A hand-held push button on a two-core lead starts a toy, and this is its lower half, which carries the circuit board and takes each press. Heights count from the button's underside: the cover meets this part at 1.2 mm, where it is 18.2 mm across outside and 15.8 mm inside; the board is 13 mm across and 0.8 mm thick, lies at 2.2 mm with solder tails below it, has a flat 5.9 mm from the axis on the +x side, and is held down by the cover. The two cores, 0.9 mm each and side by side, leave toward −x through a notch in the cover, 2.4 mm wide with its roof at 3.9 mm; neither a tug on them nor handling may move the board, and 60,000 buttons are made a year.

Three things have to be located here: cover, board and lead. An ABS moulding does all three without a screw, and ABS glues well to a cover of the same plastic.

A ring 15.7 mm across rises inside the cover to 3.0 mm and gives the glue a wall to hold. Its inside is stepped. The board drops into a 13.3 mm recess and rests on a ledge at 2.2 mm, which leaves 1 mm under it for the solder tails above a 1.2 mm floor. A small block on the +x side stands 0.1 mm from the board's flat, so the board can turn only a few degrees.

Toward −x an anvil 2.1 mm wide rises to 3.2 mm. Under the notch's roof that leaves 0.7 mm for cores of 0.9 mm, so closing the button pinches them, and a tug ends there instead of at the solder. Every feature draws straight up.

CAD program (build123d, mm):

```python
"""Button back."""

import math
from build123d import *

DRAFT = 1.0
WIRE_D = 0.9
BUTTON_D = 18
BUTTON_WALL = 1.2
BUTTON_BOARD_D = 13
BUTTON_BOARD_FLAT = 5.9
BUTTON_BOARD_Z = 2.2
BUTTON_BOARD_T = 0.8
LEAD_Z = 3.55
LEAD_GRIP = 0.7


def slope(angle):
    return math.tan(math.radians(angle))


def slab(x0, x1, y0, y1, z0, z1, r=0, draft=DRAFT):
    """A block, rib or pocket with corners of radius r: that size at z0, narrowing toward z1."""
    with BuildPart() as p:
        with BuildSketch():
            Rectangle(x1 - x0, y1 - y0)
        extrude(amount=abs(z1 - z0), taper=draft)
        if r:
            fillet([e for e in p.edges() if abs(e.tangent_at().Z) > 0.9], min(r, min(x1 - x0, y1 - y0) / 2 - abs(z1 - z0) * slope(draft) - 0.05))
    return p.part.moved(Location(((x0 + x1) / 2, (y0 + y1) / 2, z0), (0 if z1 > z0 else 180, 0, 0)))


def turned(points):
    """A body of revolution about z from its (radius, z) corners."""
    with BuildPart() as p:
        with BuildSketch(Plane.XZ):
            Polygon(*points, align=None)
        revolve(axis=Axis.Z)
    return p.part


board_top, seat = BUTTON_BOARD_Z + BUTTON_BOARD_T, BUTTON_BOARD_D / 2 + 0.15
spigot = BUTTON_D / 2 + 0.1 - BUTTON_WALL - 0.05
with BuildPart() as p:
    add(turned([(0, 0), (BUTTON_D / 2 - 0.3, 0), (BUTTON_D / 2, 0.3), (BUTTON_D / 2 + 0.1, BUTTON_WALL), (spigot, BUTTON_WALL), (spigot - 0.03, board_top - 0.3), (spigot - 0.3, board_top),
                (seat, board_top), (seat, BUTTON_BOARD_Z), (seat - 0.9, BUTTON_BOARD_Z), (seat - 1, BUTTON_WALL), (0, BUTTON_WALL)]))
    add(slab(-BUTTON_D / 2 + 0.1, -seat, -WIRE_D - 0.15, WIRE_D + 0.15, BUTTON_WALL, LEAD_Z - LEAD_GRIP / 2))  # anvil that grips the lead
    add(slab(BUTTON_BOARD_FLAT + 0.1, seat + 0.5, -1.5, 1.5, BUTTON_WALL, board_top))  # key for the board's flat

result = p.part
```
